In a robot's elbow joint, this shaft links a frameless motor's magnet ring to the gear's input, and carries brake and encoder. Distances run rearward from the gear's input face.

- Gear input: a 54 mm boss with six M4 threads, 6 mm deep, on a 45 mm circle. Screws are set from the rear.
- Magnet ring: bore 62 mm, from 3 to 30 mm, bonded.
- Rear bearing 30 x 42 x 7 mm, from 35.5 to 42.5 mm. Its inner ring is set on the shaft with retaining compound.
- Brake disc: its hub slides lengthwise, between 47 and 59 mm, on a 30 mm shaft with two flats 28 mm apart.
- Encoder ring: bore 27.8 mm, from 68.5 to 74.5 mm.
- A 20 mm cable tube passes through the middle and turns at another speed.
- 3,000 rpm, 5.1 N m peak from the motor, 4 N m from the brake.
- 300 a year.

Five bought parts have to run true on one axis, so all their seats belong on one turned piece. C45 stands the brake hub's pressure on the flats, where the wall is only 2 mm.

At the front, a recess 3 mm deep centres the shaft on the gear's boss. A 66 mm collar round it stops the magnet ring, which is bonded onto a 61.95 mm seat.

The screws come from the rear, so six counterbores of 7.5 mm run through the magnet seat's body and leave a 5 mm web under the heads. The neck behind is 33 mm across, which keeps the way to them clear and still gives the bearing a shoulder.

Behind the 29.97 mm bearing seat the shaft drops to 29.8 mm, so the bearing slides on easily. Two milled flats drive the brake disc. A last step, 27.75 mm across, locates the encoder ring.

The 24 mm bore leaves 2 mm round the cable tube.

The part in build123d (millimetres):

```python
"""Medium rotor shaft. The gear's input face lies at z = -39.5, and the rear is toward -z."""

import math
from types import SimpleNamespace as Sizes
from build123d import *

CLEARANCE = {3: 3.4, 4: 4.5, 5: 5.5, 6: 6.6, 8: 9, 10: 11, 12: 13.5}
HEAD = {3: 5.5, 4: 7, 5: 8.5, 6: 10, 8: 13, 10: 16, 12: 18}  # ISO 4762
BOND = 0.05  # play of a bonded seat
RETAINED = 0.03  # play of a bearing's seat, in which the ring slides or is set with retaining compound
LEAD_IN = 0.5
COLLAR, JOINT_GAP, PILOT = 3, 1, 2  # output flange: its collar, the gap behind it, its recess over the gear's output
CASING_END = 10
BOARD_T = 1.6
CARRIER_T = 3
WINDING_GAP = 1.5
READER_PILOT = 1.2
BRAKE_LEAD = 2
CAP_WALL = 2.5
CAP_PLAY = 0.8
CAP_GROOVE_AT = 8
CAP_GROOVE_W = 4
CAP_GROOVE_DEPTH = 2.1
GEAR_EFFICIENCY = 0.75
ROTOR_SCREWS = 6
WRIST_BUS = Sizes(name="Wrist", d=2.6, lanes=(-2.7, 0, 2.7), pins=(-4.6, -1, 3.5), colours=("red", "black", "grey"))


def joint_size(**given):
    """A joint's sizes, with the levels that follow from them."""
    j = Sizes(**given)
    j.front = j.output_z - PILOT - JOINT_GAP  # the housing's front face
    j.stop = j.output_z - PILOT + COLLAR  # where the next link's neck stops
    j.seat = -j.casing_flange  # the housing's seat for the casing
    j.ring_back = j.seat - j.ring
    j.recess, j.bay = j.gear_d + 1, j.barrel - 2 * j.wall
    j.seal_d, j.spigot, j.lip_bore = j.recess + 2, j.barrel - 2 * CAP_WALL - CAP_PLAY, j.bay - 8
    j.groove_d, j.groove_z = round(j.spigot - 2 * CAP_GROOVE_DEPTH), j.back - CAP_GROOVE_AT - CAP_GROOVE_W
    j.magnet_z = j.input_z - 3
    j.stack_z = j.magnet_z - 2
    j.stack_back = j.stack_z - j.stack
    j.end_in = j.stack_back - j.winding - WINDING_GAP  # the casing's end wall
    j.end_out = j.end_in - CASING_END
    j.brake_back = j.end_out - j.brake_h
    j.shaft_step = j.brake_back - 1
    j.shaft_end = j.shaft_step - j.hub_h
    j.track_z = j.shaft_end - 4  # the two encoder tracks lie in one plane
    j.reader_z = j.end_out - j.post_a
    j.carrier_z = j.reader_z - BOARD_T
    j.support_z = j.carrier_z + READER_PILOT - j.support[2]
    j.board_z = j.carrier_z - CARRIER_T - j.post_b
    j.motor_peak = j.peak / j.ratio / GEAR_EFFICIENCY  # the drive allows no more than the gear bears
    j.flats = j.bearing[0] - j.flat
    j.brake_lead_r = j.lead_r - (j.lead + BRAKE_LEAD) / 2 - 0.1
    j.bush_r, j.bush = j.lead_r - BRAKE_LEAD / 2, j.lead + BRAKE_LEAD + 2  # one grommet takes both leads
    return j


LARGE_BOARD = Sizes(name="Large", d=120, hole=32, post_r=52, post_hole=4.3, notch=10, notch_r=33, header_r=30, turn=240, neck_angle=-25,
                    axis_socket=(-33, -32, 295), neck_socket=(-3.5, -41, 175), motor_socket=(22, 0, 0), brake_socket=(-41, 24, 0), wrist_socket=(-4, 44, 175),
                    bus_plug=(28, 10, 16), motor_plug=(10, 31, 16), brake_plug=(6, 5, 7), rating="3.5 mm contacts at 10.16 pitch, 60 A", pin_hole=3.7, bus_pins=(-10.16, 0), phase_pitch=10.16)
MEDIUM = joint_size(  # J3
    name="Medium", barrel=157, wall=5, neck_z=-60, back=-150, neck=152, socket=140, socket_depth=20, rim_bore=120, ring_screw=(6, 16), ring_at=10, cap_screws=4,
    gear=32, ratio=120, nominal=178, mean=281, peak=459, rated=281, speed=150, gear_grams=(3060, 900, 380),
    gear_d=147, gear_flange=11, gear_circle=132, gear_screw=(5, 25), gear_body=115, gear_depth=32.5,
    output_z=25, output_d=97, output_circle=72, output_screws=12, output_screw=(5, 14), web=7,
    input_z=-39.5, input_d=54, input_circle=45, input_screw=(4, 10), input_thread=6, hollow=36, hollow_shaft=44,
    casing_flange=4, casing_d=122, casing_back_d=114, ring=14, seal_h=5, pin=(5, 12), ring_pin=(3, 8),
    stator=100, stack=23, stator_bore=75, rotor_bore=62, rim=2.5, winding=6, slots=24, poles=28,
    motor=3.5, motor_grams=(413, 200, 234), lead_r=44.5, lead_hole=7, lead=6,
    bearing=(30, 42, 7), shaft_bore=24, flat=2, tube=(20, 17), tube_flats=18.8, support=(20, 32, 7), hub_h=6, track_d=(48, 66),
    brake="4 N m, 24 V 10 W", brake_d=82, brake_h=22, brake_circle=74, brake_screw=(4, 30), brake_grams=(520, 60),
    post=4, post_a=34, post_b=10, rack_post=38, board_screw=8, board=LARGE_BOARD, bus=WRIST_BUS)
DOWN = (Align.CENTER, Align.CENTER, Align.MAX)


def R(radius):
    """A corner that is rounded."""
    return "round", radius


def C(size=LEAD_IN):
    """A corner that is chamfered."""
    return "chamfer", size


def polar(radius, angle):
    return radius * math.cos(math.radians(angle)), radius * math.sin(math.radians(angle))


def circle_of(diameter, count, phase=0):
    return [polar(diameter / 2, phase + 360 * k / count) for k in range(count)]


def corners(x, y, at=(0, 0)):
    return [(at[0] + a * x, at[1] + b * y) for a, b in ((1, 1), (-1, 1), (-1, -1), (1, -1))]


def eased(before, corner, after, how):
    """The points that take a corner's place: itself, a chamfer's ends, or an arc's ends and middle."""
    if how is None:
        return [corner]
    u, v = (before - corner).normalized(), (after - corner).normalized()
    if how[0] == "chamfer":
        return [corner + u * how[1], corner + v * how[1]]
    half = math.radians(u.get_angle(v)) / 2
    middle = corner + (u + v).normalized() * (how[1] / math.sin(half) - how[1])
    return [corner + u * (how[1] / math.tan(half)), middle, corner + v * (how[1] / math.tan(half))]


def outline(points, plane=Plane.XY):
    """The face within corners (x, y), (x, y, R(..)) or (x, y, C(..))."""
    spots, edges = [Vector(p[0], p[1]) for p in points], []
    runs = [eased(spots[k - 1], spots[k], spots[(k + 1) % len(spots)], p[2] if len(p) > 2 else None) for k, p in enumerate(points)]
    for run, following in zip(runs, runs[1:] + runs[:1]):
        if len(run) > 1:
            edges.append(Edge.make_three_point_arc(*run) if len(run) == 3 else Edge.make_line(*run))
        if (run[-1] - following[0]).length > 1e-6:
            edges.append(Edge.make_line(run[-1], following[0]))
    return plane * Face(Wire(edges))


def section(points):
    """The half section of a round piece, from corners (diameter, z)."""
    return outline([(p[0] / 2, *p[1:]) for p in points], Plane.XZ)


def on(spots, z=0, under=False):
    """Places on a level face, looking up or down."""
    return [Pos(x, y, z) * Rot(180 * under, 0, 0) for x, y in spots]


def drill(places, diameter, depth):
    with Locations(*places):
        Cylinder(diameter / 2, depth, align=DOWN, mode=Mode.SUBTRACT)


def block(size, at=(0, 0, 0), radius=0, mode=Mode.ADD):
    """A box that stands on its place, with round upright edges if it has a radius."""
    extrude(outline([(*p, R(radius) if radius else None) for p in corners(size[0] / 2, size[1] / 2, at)], Plane.XY.offset(at[2])), amount=size[2], dir=(0, 0, 1), mode=mode)


def input_holes(j):
    return circle_of(j.input_circle, ROTOR_SCREWS)


def cut_flats(diameter, across, z, length):
    for side in (1, -1):
        block((diameter, 4, length), (0, side * (across / 2 + 2), z), mode=Mode.SUBTRACT)


def rotor_screw_z(j):
    return j.input_z - (j.input_screw[1] - j.input_thread + 1)


def rotor_shaft_section(j):
    d, lip, journal_end = j.bearing[0], j.input_z + 3, j.end_in - j.bearing[2]
    shoulder = min(d + 3, j.input_circle - HEAD[j.input_screw[0]] - 0.8)
    return section([(j.input_d, lip, C(0.3)), (j.rotor_bore + 4, lip, C(0.3)), (j.rotor_bore + 4, j.magnet_z), (j.rotor_bore - BOND, j.magnet_z), (j.rotor_bore - BOND, j.stack_back - 2, C()),
                    (shoulder, j.stack_back - 2), (shoulder, j.end_in), (d - RETAINED, j.end_in), (d - RETAINED, journal_end - 1), (d - 0.2, journal_end - 1.5), (d - 0.2, j.shaft_step, C(0.3)),
                    (j.flats - 0.2 - BOND, j.shaft_step), (j.flats - 0.2 - BOND, j.shaft_end), (j.shaft_bore, j.shaft_end), (j.shaft_bore, j.input_z), (j.input_d, j.input_z)])


j = MEDIUM

size = j.input_screw[0]
with BuildPart() as shaft:
    revolve(rotor_shaft_section(j), axis=Axis.Z)
    drill(on(input_holes(j), j.input_z), CLEARANCE[size], j.input_z - rotor_screw_z(j))
    drill(on(input_holes(j), rotor_screw_z(j)), HEAD[size] + 0.5, rotor_screw_z(j) - j.stack_back + 2)
    cut_flats(j.bearing[0], j.flats, j.shaft_end, j.end_out - 1 - j.shaft_end)  # they drive the brake disc

result = shaft.part
```
